- One sheet of the iron core in a small brushless outrunner motor; the stacked core is 7 mm high.
- Inside: an aluminium column of 13.47 mm with a flat 6.38 mm from the axis. The core is bonded to it and must not turn under 0.3 N m.
- Outside: fourteen magnets, 5 mm wide, whose inner faces lie on a 28.5 mm circle and turn at up to 20,000 rpm.
- Winding: twelve coils of ten turns, 0.65 mm enamelled wire, over 0.2 mm of insulation on the steel.
- The field in the sheet alternates at up to 2,300 Hz.
- Needed: 40,000 a year.

Forty thousand identical sheets pay for a progressive die. At 2,300 Hz eddy losses rise with the square of the thickness, so I use 0.35 mm M270-35A; twenty sheets make the 7 mm core. A 0.2 mm sheet would run cooler, but needs 35 to a core. The strip carries a bonding varnish, which joins the stack without welds that would short the sheets.

The rim is 28 mm across and leaves a 0.25 mm gap to the magnets. Twelve teeth, 2.2 mm wide, carry the flux; a magnet's 1.1 T x 5 mm would make 2.5 T in one, so they saturate at about 2 T. Each slot has about 16 mm² before insulation; its twenty wires fill 6.6 mm². The 1.6 mm slot mouth keeps 1.2 mm after insulation and passes the wire.

The 13.5 mm bore has a flat 6.4 mm from the axis. It lines up the sheets and keys the core to its column.

The part in FreeCAD (millimetres):

```python
"""Stator lamination."""

import math

import FreeCAD as App
import Part
from FreeCAD import Vector

STATOR_D, STATOR_BORE, YOKE_D, TEETH, TOOTH_W, SHOE_T, SLOT_GAP = 28, 13.5, 16.6, 12, 2.2, 0.9, 1.6
LAMINATION_T = 0.35
STATOR_FLAT = 6.4

O = Vector(0, 0, 0)
Z = Vector(0, 0, 1)


def stator_slot():
    """One winding slot, between the teeth at 0 and 30 degrees, open through the rim."""
    pitch = 360 / TEETH
    slot = Part.makeCylinder(STATOR_D / 2 - SHOE_T, LAMINATION_T, O, Z, pitch)
    slot = slot.cut(Part.makeCylinder(YOKE_D / 2, LAMINATION_T))
    tooth = Part.makeBox(STATOR_D / 2, TOOTH_W, LAMINATION_T, Vector(0, -TOOTH_W / 2, 0))
    slot = slot.cut(tooth).cut(tooth.rotated(O, Z, pitch)).Solids[0]
    corners = [e for e in slot.Edges if e.BoundBox.ZLength > LAMINATION_T / 2]
    slot = slot.makeFillet(0.3, corners)
    gap = Part.makeBox(2 * SHOE_T, SLOT_GAP, LAMINATION_T,
                       Vector(STATOR_D / 2 - 1.5 * SHOE_T, -SLOT_GAP / 2, 0))
    return slot.fuse(gap.rotated(O, Z, pitch / 2)).removeSplitter()


def stator_bore():
    """The bore, with its flat on the -x side."""
    r = STATOR_BORE / 2
    y = math.sqrt(r**2 - STATOR_FLAT**2)
    start, end = Vector(-STATOR_FLAT, -y, 0), Vector(-STATOR_FLAT, y, 0)
    arc = Part.Arc(start, Vector(r, 0, 0), end).toShape()
    flat = Part.LineSegment(end, start).toShape()
    return Part.Face(Part.Wire([arc, flat])).extrude(Vector(0, 0, LAMINATION_T))


slot = stator_slot()
# the seam of the rim lies in a slot opening
lamination = Part.makeCylinder(STATOR_D / 2, LAMINATION_T).rotated(O, Z, 180 / TEETH)
lamination = lamination.cut(stator_bore())
for i in range(TEETH):
    lamination = lamination.cut(slot.rotated(O, Z, i * 360 / TEETH))

result = lamination.removeSplitter()
Part.show(result)
```
